Workers on a greenhouse platform dip their hands in a tank on the gate. A housing above it holds a sensor that sees the hands and a lamp that shows the time. The datum is the middle of the housing's underside, with x outward from the platform.

- It is welded between two 35 mm posts at x 37.5, whose inner sides are 380 mm apart.
- It may reach x 55 outward, and the gate's top edge is 6 mm below it.
- The sensor is M18 and 65 mm long, and looks straight down at x -15, midway between the posts. Its face is 4.5 mm below the underside.
- The lamp needs a 22.3 mm hole, faces the worker and reaches 47 mm inward.
- Cables arrive from inside the posts, 31 mm above the underside, through 12 mm grommets.
- A separate lid closes the top. It is screwed down on a gasket, into a tapped M5 rim: a piece of its own, welded in 3.2 mm below the walls' edge. Splashes and disinfectant; 300 a year.

Splashes come from below and from the sides, so the housing is a tray with only its top open. It is 1.5 mm stainless 304, laser cut and folded up on four sides, with the corners welded tight. Stainless suits the disinfectant and the posts that it is welded to.

It fills the 380 mm between the posts and so braces them too. Its depth is 110 mm, out to the permitted x 55 and as far toward the worker. The walls are 78.5 mm high: the sensor's end stands 60.5 mm above the underside, which leaves 18 mm to turn its cable.

The sensor has an 18.5 mm hole in the floor. The lamp sits at mid-height in the worker's face, 100 mm to one side, so its body stays clear of the sensor. Both end walls get a 12 mm hole at the posts, so a cable can come in from either side.

CAD program (CadQuery, mm):

```python
"""Timer box."""

import cadquery as cq

THIN, THIN_R = 1.52, 1.6
SEAM = 0.2  # gap at a welded corner
BUTTON_HOLE = 22.3  # IEC 60947-5-1 panel hole
SENSOR_HOLE = 18.5  # for an M18 sensor
HOOP_X = 950
DECK_X = 967.5
PANEL_Y = 190
HEAD_Z, HEAD_DEEP = (1402, 1482), 110
HEAD_X = DECK_X - HEAD_DEEP / 2
POST_HOLE, POST_HOLE_Z = 12, (447, 1433)  # the cables rise inside the posts
LAMP_Y = -100
HAND_SENSOR_X = -15


def holes(plane, points, d, reach=20):
    """Round holes at points of the plane, cut to each side of it."""
    return plane.pushPoints(points).circle(d / 2).extrude(reach, both=True)


def fold(length, width, height, t, radius):
    """A sheet bent up at both ends of x, on z = 0."""
    on_floor = (True, True, False)
    inside = (
        cq.Workplane("XY", origin=(0, 0, t))
        .box(length - 2 * t, width, height, centered=on_floor)
        .edges("|Y and <Z")
        .fillet(radius)
    )
    return (
        cq.Workplane("XY")
        .box(length, width, height, centered=on_floor)
        .edges("|Y and <Z")
        .fillet(radius + t)
        .cut(inside)
    )


def tray(length, width, height, t=THIN, radius=THIN_R):
    """A tray on z = 0 with four walls. The corners close to a seam."""
    bend = radius + t
    short = 2 * (t + SEAM)
    low = bend + 0.5
    x_walls = (
        cq.Workplane("XY", origin=(0, 0, low))
        .rarray(length - t, 1, 2, 1)
        .rect(t, width - short)
        .extrude(height - low)
    )
    y_walls = (
        cq.Workplane("XY", origin=(0, 0, low))
        .rarray(1, width - t, 1, 2)
        .rect(length - short, t)
        .extrude(height - low)
    )
    return (
        fold(length, width - 2 * bend, height, t, radius)
        .union(fold(width, length - 2 * bend, height, t, radius).rotate((0, 0, 0), (0, 0, 1), 90))
        .union(x_walls)
        .union(y_walls)
    )


HEAD, HEAD_H = (HEAD_DEEP, 2 * PANEL_Y), HEAD_Z[1] - HEAD_Z[0] - THIN


def head_box():
    """The folded box with a cable hole at each post; the outer face is at +x. The corners and their reliefs are welded tight."""
    post_holes = [(HOOP_X - HEAD_X, POST_HOLE_Z[1] - HEAD_Z[0])]
    return tray(*HEAD, HEAD_H).cut(holes(cq.Workplane("XZ"), post_holes, POST_HOLE, PANEL_Y))


def make_timer_box():
    back = cq.Workplane("YZ", origin=(-HEAD_DEEP / 2, 0, 0))
    return (
        head_box()
        .cut(holes(back, [(LAMP_Y, HEAD_H / 2)], BUTTON_HOLE))
        .cut(holes(cq.Workplane("XY"), [(HAND_SENSOR_X, 0)], SENSOR_HOLE))
    )


result = make_timer_box()
```
